- Final gear and shaft of a servo, in one axis. Datum: the wheel's underside.
- Driver: 10 teeth, module 0.55, 25°, shift +0.2, 11 mm away, from 0.2 to 5.8 mm. Above it, on the same pin, a 14.6 mm wheel from 5.8 to 8.9 mm.
- Below: a fixed bush, 8 mm outside, up to 2.4 mm; then a feedback key, 3.2 mm across flats, 4.8 mm long, 2.8 mm high.
- Ball bearing: 6 mm bore, from 9.3 to 12.3 mm.
- Horn: standard 24-tooth spline, 5.8 mm, from 13.9 to 17.5 mm, with a 2.6 mm screw entering 6.6 mm. At rest its arm leans 12.5° toward the driver, clockwise seen from the horn, from square to the line between the two axes.
- Fixed stops, 5.2 to 8.3 mm from the axis and from 5.8 mm up, limit it to 95° each way from their middle, which lies straight away from the driver. At rest it stands 15° past that middle, counter-clockwise seen from the horn.
- Stall: 0.59 N m, and 40 N sideways at 19 mm.
- Greased, damp air. 2,000 a year.

Wheel, shaft, spline and stop are one moulding, so 0.59 N m crosses no joint before the horn. Glass-filled nylon carries it: at the spline's 5.25 mm root, less the screw's pilot, torsion is about 21 MPa.

The wheel has 30 teeth, 5.3 mm wide. The next wheel passes 3.7 mm from this axis, so the shaft above the teeth is held to 6.8 mm across and clears it by 0.3 mm. That collar is also the bearing's shoulder. The journal is 6.02 mm, a light press.

Underneath, an 8.03 mm bore runs on the bush. Above it a flatted seat grips the key by 0.02 mm, with 0.1 mm free at each round end so that side load along the flats stays on the bush. The seat's mouth is longer, to clear the key's gate mark.

A peg, 2.4 mm wide and 3 mm high, meets the stops. The 2.1 mm pilot is 10 mm deep.

CAD program (CadQuery, mm):

```python
"""Output gear."""

import math
import cadquery as cq

DRAFT, DEEP_DRAFT = 1, 0.5
STAGES = [(0.3, 9, 47, 20, 0.35, 0.08), (0.3, 12, 48, 20, 0.35, 0.06), (0.4, 10, 35, 25, 0.2, 0.04), (0.55, 10, 30, 25, 0.2, 0.04)]
ADDENDUM, FLANK_DEPTH = 0.95, 0.85  # in modules; a full round root lies under the flanks
RUN_PLAY, END_PLAY = 0.03, 0.1  # across a gear's bore, which a ground core pin forms, and at each of its ends
WHEEL_GAP = 0.6  # between wheels that pass over each other; 0.3 is left when all end play is used up
FIRST_FACE = 1
SECOND_FACE = 1.7
OUTPUT_FACE = 5.3
FIRST_Z = 22.2
SECOND_Z = FIRST_Z + FIRST_FACE + WHEEL_GAP
OUTPUT_Z = SECOND_Z + SECOND_FACE + WHEEL_GAP
COLLAR_D = 6.8
SPLINE_D = 5.8
SPLINE_ROOT = 5.25
SPLINE_TEETH = 24
SPLINE_TOP = 43.6
HORN_PILOT, HORN_PILOT_DEPTH = 2.1, 10
PEG_R, PEG_W, PEG_H = 7, 2.4, 3  # stop peg
OFF_CENTRE = 15  # peg and key seat stand one spline tooth past the middle between the stops, so that no pulse drives the pushrod's clevis into the horn
BEARING_BORE = 6
BEARING_Z = 35.4
BUSH_OD = 8
BUSH_L = 2.5
BEARING_GRIP = 0.02
KEY_D, KEY_FLATS, KEY_H, KEY_GRIP = 4.8, 3.2, 2.8, 0.02  # a push fit on its flats, so that the feedback has no backlash
KEY_PLAY = 0.2  # it floats along its flats, so that side loads go to the bush
KEY_GATE_ROOM, KEY_GATE_H = 0.7, 1.2  # the mouth of its seat is let out at both ends, clear of its gate's vestige
HORN_LEAN = 12.5
HORN_Z = 40


def polar(r, angle):
    return r * math.cos(angle), r * math.sin(angle)


def up(z, turn=0):
    return cq.Workplane("XY").transformed(rotate=(0, 0, turn), offset=(0, 0, z))


def down(z):
    """A workplane that extrudes downward; its y is mirrored."""
    return cq.Workplane(cq.Plane((0, 0, z), (1, 0, 0), (0, 0, -1)))


def flatted(z, d, across, height):
    """A cylinder with two flats, in line with the peg."""
    flats = up(z, OFF_CENTRE).rect(d + 1, across).extrude(height)
    return up(z, OFF_CENTRE).circle(d / 2).extrude(height).intersect(flats)


def toothed(plane, module, teeth, angle, shift, thinning, phase):
    """Involute spur teeth with full round roots; phase 0 puts a tooth on +x, 0.5 a gap."""
    alpha, pitch, gap = math.radians(angle), module * teeth / 2, math.pi / teeth
    base, tip = pitch * math.cos(alpha), pitch + module * (shift + ADDENDUM)
    foot = max(base, pitch + module * (shift - FLANK_DEPTH))

    def half(r):
        roll = math.acos(min(base / r, 1))
        return (math.pi / 2 + 2 * shift * math.tan(alpha) - thinning) / teeth + math.tan(alpha) - alpha - math.tan(roll) + roll

    roll = math.acos(base / foot)
    lean = roll + gap - half(foot)
    root = base * (1 / math.cos(lean) - math.tan(lean) + math.tan(roll))  # bottom of the arc that blends into both flanks
    radii = [foot + (tip - foot) * k / 4 for k in range(5)]
    outline = plane.moveTo(*polar(foot, 2 * gap * phase - half(foot)))
    for k in range(teeth):
        middle = 2 * gap * (k + phase)
        rising = [polar(r, middle - half(r)) for r in radii]
        falling = [polar(r, middle + half(r)) for r in reversed(radii)]
        outline = (
            outline.spline(rising[1:], includeCurrent=True)
            .threePointArc(polar(tip, middle), falling[0])
            .spline(falling[1:], includeCurrent=True)
            .threePointArc(polar(root, middle + gap), polar(foot, middle + 2 * gap - half(foot)))
        )
    return outline.close()


def wheel_teeth(z, stage):
    module, _, teeth, angle, shift, thinning = STAGES[stage]
    return toothed(up(z), module, teeth, angle, -shift, thinning, 0.5)


def serrated(plane):
    """The output spline."""
    step, tip, root = 2 * math.pi / SPLINE_TEETH, SPLINE_D / 2, SPLINE_ROOT / 2
    points = [polar(r, (k + f) * step) for k in range(SPLINE_TEETH) for r, f in ((root, -0.4), (tip, -0.1), (tip, 0.1), (root, 0.4))]
    return plane.polyline(points).close()


collar, journal, top = BEARING_Z - OUTPUT_Z, HORN_Z - END_PLAY - OUTPUT_Z, SPLINE_TOP - OUTPUT_Z

gear = wheel_teeth(0, 3).extrude(OUTPUT_FACE)
gear = gear.union(up(OUTPUT_FACE).circle(COLLAR_D / 2).extrude(collar - OUTPUT_FACE, taper=DRAFT))
gear = gear.union(
    up(collar)
    .circle((BEARING_BORE + BEARING_GRIP) / 2)
    .extrude(journal - collar)
    .faces(">Z")
    .edges()
    .chamfer(0.08)
)
gear = gear.union(serrated(up(journal, -HORN_LEAN)).extrude(top - journal))

# lead-in for the horn
gear = gear.cut(
    cq.Workplane("XZ")
    .polyline([(SPLINE_D / 2 - 0.4, top), (SPLINE_D / 2 + 0.1, top - 0.5), (SPLINE_D / 2 + 0.1, top)])
    .close()
    .revolve(360, (0, 0), (0, 1))
)

gear = gear.union(up(OUTPUT_FACE, OFF_CENTRE).center(-PEG_R / 2, 0).rect(PEG_R, PEG_W).extrude(PEG_H, taper=DRAFT))

# Bore for the bush, seat for the key, and the horn screw's pilot
gear = (
    gear.cut(up(0).circle((BUSH_OD + RUN_PLAY) / 2).extrude(BUSH_L))
    .cut(cq.Workplane(obj=cq.Solid.makeCone(BUSH_OD / 2 + 0.3, BUSH_OD / 2 - 0.1, 0.4)))
    .cut(flatted(BUSH_L, KEY_D + KEY_PLAY, KEY_FLATS - KEY_GRIP, KEY_H + 2 * END_PLAY))
    .cut(flatted(BUSH_L, KEY_D + 2 * KEY_GATE_ROOM, KEY_FLATS - KEY_GRIP, KEY_GATE_H))
    .cut(down(top).circle(HORN_PILOT / 2).extrude(HORN_PILOT_DEPTH, taper=DEEP_DRAFT))
)

result = gear
```
